The free end of a robot's hollow aluminium beam is open, and cables run inside the beam. It needs a closure that looks finished, keeps granulate out and can be taken off.

- Beam outside: 60.5 x 120 mm, corner radius 2 mm.
- Opening: 46 x 100 mm, corner radius 5 mm. The front wall is 8.5 mm thick, the back wall 6 mm, top and bottom 10 mm.
- A carriage works along the front and top faces, so nothing may stand out there. The back face is free near the end.
- The beam accelerates at up to 10 m/s² in a hall at up to 40 °C. There is no other load than a knock in handling.
- The closure may add up to 10 mm to the beam's length.
- 600 a year, one per beam; no money for a mould.

With no mould to pay for, the cap is milled from 6061 plate, which also matches the aluminium beam.

A 3 mm face repeats the beam's outline, so nothing projects toward the carriage. Behind it a solid spigot enters the opening by 12 mm. It is 0.5 mm smaller all round (`CAP_PLAY`), because the opening is extruded: 100 mm can come out 0.6 mm small, and with only 0.2 mm of play a 99.6 mm spigot would then be 0.2 mm too large to enter. At 99 mm it still has 0.4 mm to spare, and slides in by hand. The screws then draw the face about 0.5 mm toward the back, away from the carriage; it is held level with the beam's top while they are tightened.

The spigot also gives the screws somewhere to hold. Two blind M4 threads, 50 mm apart, enter it from the side of the beam's back wall, a face that is free near the end. They lie 7 mm in from the beam's end, about the middle of the spigot, and are 8 mm deep. The visible end face stays plain, and the cap comes off without touching the carriage.

The part in CadQuery (millimetres):

```python
"""Cap for the free end of the beam.

Its visible face lies at z = 0 and its spigot points to +z, so the beam's end is at z = 3.
x runs from the beam's front to its back, and starts 0.5 behind the front face; y runs up from the beam's mid-height.
"""

import cadquery as cq

PITCH = {4: 0.7}
SEAT = 0.5  # depth of the rail seats in the beam's front face; their floor is at x = 0 of the cap
CROSS_WIDE, CROSS_HIGH = 60, 120
CROSS_WALLS = (8, 6, 10)  # front (from the floor of the rail seats, so 8.5 in all), back, top and bottom
CROSS_CAP = 3
CROSS_SPIGOT = 12


def both(size):
    return (-size / 2, size / 2)


def tapped_blind(screw, depth):
    """A blind thread's hole, cut from the origin towards -x. It is drilled a little deeper, and ends in the drill's point."""
    core = round(screw - PITCH[screw], 1)  # the diameter that is drilled
    end = depth + 3 * PITCH[screw]
    return (
        cq.Workplane("XY")
        .polyline([
            (0, 0),
            (0, screw / 2),
            (-depth, screw / 2),
            (-depth, core / 2),
            (-end, core / 2),
            (-end - 0.3 * core, 0),
        ])
        .close()
        .revolve(360, (0, 0, 0), (1, 0, 0))
    )


CAP_PLAY = 0.5  # all round the spigot: the extruded opening can come out 0.6 small

front, back, top = CROSS_WALLS

skin = (
    cq.Workplane("XY")
    .box(CROSS_WIDE + SEAT, CROSS_HIGH, CROSS_CAP, centered=(False, True, False))
    .edges("|Z")
    .fillet(2)
    .translate((-SEAT, 0, 0))
)

spigot = (
    cq.Workplane("XY")
    .box(
        CROSS_WIDE - front - back - 2 * CAP_PLAY,
        CROSS_HIGH - 2 * top - 2 * CAP_PLAY,
        CROSS_CAP + CROSS_SPIGOT,
        centered=(True, True, False),
    )
    .edges("|Z")
    .fillet(5)
    .translate(((CROSS_WIDE + front - back) / 2, 0, 0))
)

cap = skin.union(spigot)
thread = tapped_blind(4, 8)
for y in both(50):
    cap = cap.cut(thread.translate((CROSS_WIDE - back - CAP_PLAY, y, CROSS_CAP + 7)))

result = cap
```
